This flat plate is the backbone of a small quadcopter: four arms are clamped under it, circuit boards stand on it, and a camera swings at its nose. From the frame's centre, in mm with the nose toward -y, it takes M3 screws at (±10, ±10), (±15.25, ±15.25), (±9.6, ±25), (±14.2, -54.6) and (±6.6, 69.4), with 5.5 mm nuts on top at the first two sets, and M2 screws at (±10, 36.5) and (±10, 56.5); a 20 mm wide camera needs an open bay ahead of y = -54, with plate on both sides of it to about y = -75 under its mount. Each arm presses up with about 90 N, 4 mm beyond its (15.25, 15.25) screw; mass counts, carbon-fibre sheet can't be had, and 300 are needed a year.

A flat piece with 20 holes suits sheet, drilled and then routed. Without carbon I take 2 mm phenolic laminate, which is light. The arm's push bends the plate across the outer screw hole: 90 N x 4 mm = 360 N mm on about 11 mm of material, or 7.3 mm³, gives some 49 MPa. The laminate bears roughly 100.

The plate is widest, 44 mm, beside the clamp, and narrows to the tail. At the rear (15.25, 15.25) holes 1.9 mm of material is left outside the 3.2 mm clearance hole, so I use plain nuts and press nothing into the laminate.

The nose splits into two prongs, just over 20 mm apart, between which the camera swings. Eight pairs of slanted slots lighten the middle. They stop 3.7 mm from the centres of the inner nuts, whose corners reach 3.2 mm, so each nut bears on its whole face.

The part in build123d (millimetres):

```python
"""Main plate."""

from build123d import *

PLATE_T = 2
STACK = 30.5  # standard 30.5 x 30.5 M3 board stack
MINI_STACK = 20  # standard 20 x 20 M3 board stack
VTX_PATTERN, VTX_Y = 20, 46.5  # standard 20 x 20 M2 transmitter pattern, and the y of its middle
NOSE_POST = (14.2, -54.6)
MID_POST = (9.6, 25)
TAIL_POST = (6.6, 69.4)
M3_CLEAR, M2_CLEAR = 3.2, 2.2
NOSE_LUG = [(20, -56.3, 2, 0), (17.3, -49.8, 1.5, 0)]
WING_X, WING_Y, WING_R, WAIST_BOW = 22.2, 11, 1, 33
TAIL_FORK = [(11, 67, 6, -16), (6.3, 76.5, 1, 0), (1.8, 70.8, 2.5, 0)]
NOSE_BOW, NOSE_CORNER, NOSE_R = 32, (10.4, -52.4), 1.5  # the bay between the prongs, in which a 20 mm camera swings
MAIN_SIDE = [
    (*NOSE_CORNER, NOSE_R, -52), (16.3, -78.4, 0.6, -33), (19.4, -59, 2, 0), *NOSE_LUG, (15.5, -48, 2, 45),
    (WING_X, -WING_Y, WING_R, WAIST_BOW), (WING_X, WING_Y, WING_R, 60), (12.3, 31.5, 6, 0),
    (13.3, VTX_Y - VTX_PATTERN / 2, 5, 0), (11.3, VTX_Y - 4.5, 6, 0), (11.3, VTX_Y + 4.5, 6, 0),
    (13.3, VTX_Y + VTX_PATTERN / 2, 5, 0), (11, 62.5, 6, 0), *TAIL_FORK]
CHEVRON_Y0, CHEVRON_PITCH, CHEVRON_ROWS = -42.5, 10, (0, 2, 3, 4, 5, 7, 8, 9)
CHEVRON_W, CHEVRON_IN, CHEVRON_OUT, CHEVRON_TAPER, CHEVRON_R = 6.8, 2, 9.2, 0.27, 0.8  # taper: mm a row
NUT_LAND_R = 3.7  # the slots keep this far from the centres of the inner nuts


def pair(x, y):
    return [(-x, y), (x, y)]


def four(x, y):
    return pair(x, -y) + pair(x, y)


END_POSTS = pair(*NOSE_POST) + pair(*TAIL_POST)
MID_POSTS = four(*MID_POST)
STACK_HOLES = four(STACK / 2, STACK / 2)
INNER_HOLES = four(MINI_STACK / 2, MINI_STACK / 2)
VTX_HOLES = [(x, VTX_Y + y) for x, y in four(VTX_PATTERN / 2, VTX_PATTERN / 2)]


def outline(corners, plane=Plane.XY):
    """A sketch bounded by lines and arcs through the corners."""
    with BuildSketch(plane) as sketch:
        with BuildLine():
            for (x, y, _, bow), (x2, y2, *_) in zip(corners, corners[1:] + corners[:1]):
                if bow:
                    RadiusArc((x, y), (x2, y2), bow)
                else:
                    Line((x, y), (x2, y2))
        make_face()
        for x, y, radius, _ in corners:
            if radius:
                fillet(sketch.vertices().sort_by_distance((x, y))[0], radius)
    return sketch.sketch


def both_sides(side, first_bow=0):
    """The corners of one half and of its mirror image; first_bow closes the outline at its start."""
    bows = [first_bow, *(corner[3] for corner in side[:-1])]
    return side + [(-x, y, radius, bow) for (x, y, radius, _), bow in zip(side, bows)][::-1]


def chevrons(clear_of=()):
    """The pairs of slanted slots down the middle of the plate."""
    with BuildSketch() as slots:
        for row in CHEVRON_ROWS:
            y, out = CHEVRON_Y0 + row * CHEVRON_PITCH, CHEVRON_OUT - row * CHEVRON_TAPER
            y_out = y + out - CHEVRON_IN
            Polygon((CHEVRON_IN, y), (out, y_out), (out, y_out + CHEVRON_W), (CHEVRON_IN, y + CHEVRON_W), align=None)
        if clear_of:
            with Locations(*clear_of):
                Circle(NUT_LAND_R, mode=Mode.SUBTRACT)
        fillet(slots.vertices(), CHEVRON_R)
        mirror(about=Plane.YZ)
    return slots.sketch


with BuildPart() as plate:
    extrude(outline(both_sides(MAIN_SIDE, NOSE_BOW)), PLATE_T)
    extrude(chevrons(clear_of=INNER_HOLES), PLATE_T, mode=Mode.SUBTRACT)
    with Locations(*END_POSTS, *MID_POSTS, *STACK_HOLES, *INNER_HOLES):
        Hole(M3_CLEAR / 2)
    with Locations(*VTX_HOLES):
        Hole(M2_CLEAR / 2)

result = plate.part
```
